This frame joins an actuator's motor, screw and table guide to a machine's M4 square nuts, in pairs 30 mm apart; 2,000 a year, dry, crashes averaging 1.9 kN. From the screw axis and front end: a bearing cover, 42.6 mm square and 7 mm thick, sits flush in front with a 40 mm spigot 4 mm long and four M4 on a 34 mm square; a 53 mm square motor with the same spigot and pattern and a 38 mm nose joins at 200 mm; a 34 mm wide guide block, with four M4 at 26 by 30 mm, is centred 59.5 mm below the axis and 45 mm back, its seat 17.5 mm toward the machine. A nut bracket 37 mm across, with a 22 mm foot pointing down, runs inside, and an 8 mm grease nozzle enters from the side away from the machine, 129 mm back. At each end a small block closes the gap under the tube, held through the leg by one M3 screw 34.5 mm below the axis and 5 mm from the frame's end.

Everything here follows one constant section with a few precise seats, and 2,000 frames use 400 m of it a year, so I extrude it in 6063-T6 and machine the seats. A 53 mm square tube matches the motor. Its 39 mm cavity clears the bracket by 1 mm all round, and a 24 mm slot passes the foot with 1 mm a side. Lobes in the cavity bring the tube's walls down to about 5 mm.

A 9.5 mm leg carries the guide block. Its seat is milled 0.5 mm deep with a shoulder along one edge, and a relief leaves two lands to bear on. The 40 mm bores at both ends are placed from that seat, so the screw runs parallel to the guide.

Seven T-slots come free with the die: two on each of three sides and one behind the leg. The front recess is 43 mm square and 7 mm deep, which sinks the cover flush. A 10 mm port admits the grease nozzle.

The part in build123d (millimetres):

```python
"""Frame. Z runs back along the screw's axis from the front end, X points away from the machine and Y up."""

from math import radians, tan
from build123d import *

STROKE = 100
OVERTRAVEL = 2
PITCH = {3: 0.5, 4: 0.7, 5: 0.8}
CLEAR = {3: 3.4, 4: 4.5, 5: 5.5}
CBORE = {3: (6.5, 3.5), 4: (8, 4.5), 5: (9.5, 5.5)}  # across, deep
LEAD_IN = 0.5
FRAME_L, FRAME_W, FRAME_H = 200, 55, 115
CORE, CORE_R = 53, 3.5  # the square between its lands; also the motor's
AXIS_H = FRAME_H - FRAME_W / 2
LAND_W, LAND_H = 15, (FRAME_W - CORE) / 2
SLOT_PITCH = 30
SLOT_NECK, SLOT_LIP, SLOT_POCKET, SLOT_DEPTH = 4.3, 1.8, 7.3, 4.5  # T-slot for DIN 562 M4 square nuts
FLUTES, FLUTE_PITCH, FLUTE_D = 7, 2, 1.2
END_SCREW_AT, END_SCREW_Y = 5, -34.5
DIE_R, CORNER_R = 0.4, 1
CAVITY_D, ARM_SLOT_W = 39, 24
LOBE_W, LOBE_WALL, LOBE_R = 18, 5, 2  # lobes that even the walls
LEG_T, LEG_RELIEF_W, LEG_RELIEF = 9.5, 17, 3
LEG_X = -CORE / 2 + LEG_T
SPIGOT_D, FRONT_BORE_L, REAR_BORE_L = 40, 12, 5
RECESS, RECESS_R, RECESS_L = 43, 5, 7  # for the front cover
TIE_PITCH, TIE_TAP_L, FRONT_TAP_L = 34, 13, 9
PORT_D, PORT_SEAT_D, PORT_SEAT_L = 10, 13, 0.8  # takes a grease gun's 8 mm nozzle to the ball nut
GUIDE_Y = 28 - AXIS_H
BLOCK_AT, BLOCK_PITCH_L, BLOCK_PITCH_W = 45, 30, 26
BLOCK_W = 34
BLOCK_SEAT_X, BLOCK_GAP = -17.5, 0.2
SHOULDER_W, SHOULDER_H = 3, 1.5
FLANGE_T = 8
DAMPER_T = 12
FRONT_COVER_L = 11
FLANGE_AT = FRONT_COVER_L + DAMPER_T + STROKE + OVERTRAVEL
PORT_AT = FLANGE_AT + FLANGE_T / 2


def square(pitch):
    return [(a * pitch / 2, b * pitch / 2) for a, b in ((1, 1), (-1, 1), (-1, -1), (1, -1))]


TIES = square(TIE_PITCH)
BLOCK_HOLES = [(GUIDE_Y + a * BLOCK_PITCH_W / 2, BLOCK_AT + b * BLOCK_PITCH_L / 2) for a, b in square(2)]
END_HOLES = [(END_SCREW_Y, at) for at in (END_SCREW_AT, FRAME_L - END_SCREW_AT)]
PLUS_X = (1, 0, 0)
MINUS_X = (-1, 0, 0)
PLUS_Z = (0, 0, 1)
MINUS_Z = (0, 0, -1)


def facing(point, outward):
    """A place on a face, with Z pointing out of it."""
    return Location(Plane(origin=point, z_dir=outward))


def half_section(*corners):
    """The face that is revolved about Z, from (diameter, z) corners; a third number chamfers that corner."""
    points = []
    for before, (d, z, *size), after in zip(corners[-1:] + corners[:-1], corners, corners[1:] + corners[:1]):
        here = Vector(d / 2, 0, z)
        points += [here + (Vector(p[0] / 2, 0, p[1]) - here).normalized() * size[0] for p in (before, after)] if size else [here]
    return Face(Wire.make_polygon(points))


def drill_depth(size, thread_l):
    return thread_l + 2 * PITCH[size]


def blind_holes(d, length, core, depth, places):
    """Tapped or reamed to d over length, with the drill's run-on and point."""
    section = half_section((0, 0), (d, 0), (d, -length), (core, -length), (core, -depth), (0, -depth - core / 2 / tan(radians(59))))
    with Locations(*places):
        add(Solid.revolve(section, 360, Axis.Z), mode=Mode.SUBTRACT)


def tapped_holes(size, thread_l, places):
    blind_holes(size, thread_l, size - PITCH[size], drill_depth(size, thread_l), places)


def counterbored_holes(size, depth, places, cbore=None, clear=None):
    d, sunk = cbore or CBORE[size]
    with Locations(*places):
        CounterBoreHole((clear or CLEAR[size]) / 2, d / 2, sunk, depth)


def strip(x0, x1, y0, y1):
    """A rectangle by its edges."""
    return Face(Wire.make_polygon([(x0, y0), (x1, y0), (x1, y1), (x0, y1)]))


def near(sketch, *points):
    return [v for v in sketch.vertices() if any(abs(v.X - x) + abs(v.Y - y) < 1e-3 for x, y in points)]


def frame_section(stock=0.0):
    """The extrusion; stock is what the block's seat and shoulder carry for milling."""
    with BuildSketch() as land:
        Trapezoid(LAND_W + LAND_H, LAND_H, 45, align=(Align.CENTER, Align.MIN))
    with BuildSketch() as t_slot:
        add(strip(-SLOT_NECK / 2, SLOT_NECK / 2, LAND_H - SLOT_DEPTH + 1, LAND_H + 1))
        with Locations((0, LAND_H - SLOT_DEPTH)):
            RectangleRounded(SLOT_POCKET, SLOT_DEPTH - SLOT_LIP, DIE_R, align=(Align.CENTER, Align.MIN))
    sides = [Rot(0, 0, angle) * Pos(0, CORE / 2) for angle in (-90, 0, 90)]
    slots = [side * Pos(way * SLOT_PITCH / 2, 0) for side in sides for way in (-1, 1)] + [Pos(-CORE / 2, GUIDE_Y) * Rot(0, 0, 90)]
    block_y0, block_y1 = GUIDE_Y - BLOCK_W / 2, GUIDE_Y + BLOCK_W / 2
    with BuildSketch() as section:
        RectangleRounded(CORE, CORE, CORE_R)
        add(strip(-CORE / 2, LEG_X, -AXIS_H, 0))
        add(strip(LEG_X, BLOCK_SEAT_X + SHOULDER_H, block_y0 - SHOULDER_W, block_y0 + stock))
        if not stock:
            add(strip(BLOCK_SEAT_X, LEG_X, block_y0, block_y1 + BLOCK_GAP), mode=Mode.SUBTRACT)
        with Locations((LEG_X, GUIDE_Y)):
            RectangleRounded(2 * LEG_RELIEF, LEG_RELIEF_W, LOBE_R, mode=Mode.SUBTRACT)
        fillet(near(section, (-CORE / 2, -AXIS_H), (LEG_X, -AXIS_H), (LEG_X, -CORE / 2)), CORNER_R)
        Circle(CAVITY_D / 2, mode=Mode.SUBTRACT)
        RectangleRounded(CORE - 2 * LOBE_WALL, LOBE_W, LOBE_R, mode=Mode.SUBTRACT)
        RectangleRounded(LOBE_W, CORE - 2 * LOBE_WALL, LOBE_R, mode=Mode.SUBTRACT)
        add(strip(-ARM_SLOT_W / 2, ARM_SLOT_W / 2, -CORE / 2, 0), mode=Mode.SUBTRACT)
        fillet(near(section, (-ARM_SLOT_W / 2, -CORE / 2), (ARM_SLOT_W / 2, -CORE / 2)), LOBE_R)
        with Locations(*slots):
            add(land.sketch)
            add(t_slot.sketch, mode=Mode.SUBTRACT)
        mouths = [(slot * Pos(way * SLOT_NECK / 2, LAND_H - lip)).position for slot in slots for way in (-1, 1) for lip in (0, SLOT_LIP)]
        fillet(near(section, *[(p.X, p.Y) for p in mouths]), DIE_R)
        with Locations(*sides):
            with GridLocations(FLUTE_PITCH, 0, FLUTES, 1):
                Circle(FLUTE_D / 2, mode=Mode.SUBTRACT)
    return section.sketch


section = frame_section()
with BuildPart() as frame:
    extrude(section, FRAME_L, dir=PLUS_Z)
    # Recess and bore for the front cover, bore for the motor's spigot
    with BuildSketch():
        RectangleRounded(RECESS, RECESS, RECESS_R)
    extrude(amount=RECESS_L, mode=Mode.SUBTRACT)
    for mouth, way, floor in ((RECESS_L, 1, FRONT_BORE_L), (FRAME_L, -1, FRAME_L - REAR_BORE_L)):
        revolve(half_section((0, mouth), (SPIGOT_D + 2 * LEAD_IN, mouth), (SPIGOT_D, mouth + way * LEAD_IN), (SPIGOT_D, floor), (0, floor)), mode=Mode.SUBTRACT)
    tapped_holes(4, FRONT_TAP_L, [facing((x, y, RECESS_L), MINUS_Z) for x, y in TIES])
    tapped_holes(4, TIE_TAP_L, [facing((x, y, FRAME_L), PLUS_Z) for x, y in TIES])
    # Screws of the guide block and the end blocks
    counterbored_holes(4, LEG_T, [facing((-CORE / 2, y, at), MINUS_X) for y, at in BLOCK_HOLES])
    counterbored_holes(3, LEG_T, [facing((-CORE / 2, y, at), MINUS_X) for y, at in END_HOLES])
    # Grease port over the ball nut's nipple with the table home
    with Locations(facing((CORE / 2, 0, PORT_AT), PLUS_X)):
        CounterBoreHole(PORT_D / 2, PORT_SEAT_D / 2, PORT_SEAT_L, 2 * LOBE_WALL)

result = frame.part
```
